Customers clear jams in a ball launcher by lifting off a plastic cover. Three of these hold it down, and they must open and close by hand, without tools.

Datum: the cover's top face, on the fastener's axis.

- The cover is 2.5 mm thick, with a 4.5 mm hole.
- Directly under it sits a brass M4 insert, 6 mm long; the hole ends 0.7 mm below that.
- At one of the three places a wall 9 mm high rises 6.3 mm from the axis.
- Pull: up to 15 N each, when somebody leans on the ball bowl that the cover carries.
- Indoor use, touched by damp hands.
- 60,000 a year.

60,000 a year of a small headed shape suits cold heading: the shank is extruded and the head upset from wire, with no turning waste. Thread and knurl are then rolled. Low-carbon C10C flows well enough for that, and nickel plating keeps damp hands from rusting it.

The head is 11 mm across. At the tightest place that leaves 6.3 − 5.5 = 0.8 mm to the wall. It is 9.5 mm high, so it stands 0.5 mm above that wall and fingertips can find it.

The shank is 8 mm long. Less 2.5 mm of cover, 5.5 mm sits in the 6 mm insert, so it uses nearly the whole thread and can't touch the bottom of the hole. A 15 N pull is nothing for M4; the grip decides the size. A short neck of 3.55 mm under the head gives the thread rolling a place to end.

CAD program (build123d, mm):

```python
"""Thumb screw."""

from functools import cache
from build123d import *

def outline(corners, radius=0):
    """A sketch through corners (u, v), or (u, v, radius) where one has a radius of its own."""
    with BuildSketch() as sketch:
        with BuildLine():
            Polyline([c[:2] for c in corners], close=True)
        make_face()
        for c in corners:
            if r := c[2] if len(c) > 2 else radius:
                fillet(sketch.vertices().sort_by_distance(c[:2])[0], r)
    return sketch.sketch


def turned(profile, mode=Mode.ADD):
    """Revolves corners (radius, z) about the z axis."""
    revolve(Plane.XZ * outline(profile), Axis.Z, mode=mode)


THUMB_D, THUMB_H, THUMB_L, HEAD_EDGE = 11, 9.5, 8, 0.6
M4 = 4
ROLLED_NECK = (3.55, 0.7)


def knurled_screw(d, height, shank, neck, lead):
    """A knurled head on z = 0, and its M4 thread below."""
    r, t, n = d / 2, M4 / 2, neck[0] / 2
    tip = [(t - lead, -shank), (t, lead - shank)] if lead else [(t, -shank)]
    turned([(0, -shank), *tip, (t, -neck[1]), (n, -neck[1]), (n, 0), (r, 0), (r, height - HEAD_EDGE), (r - HEAD_EDGE, height), (0, height)])


@cache
def make_thumb_screw():
    with BuildPart() as part:
        knurled_screw(THUMB_D, THUMB_H, THUMB_L, ROLLED_NECK, 0)
    return part.part


result = make_thumb_screw()
```
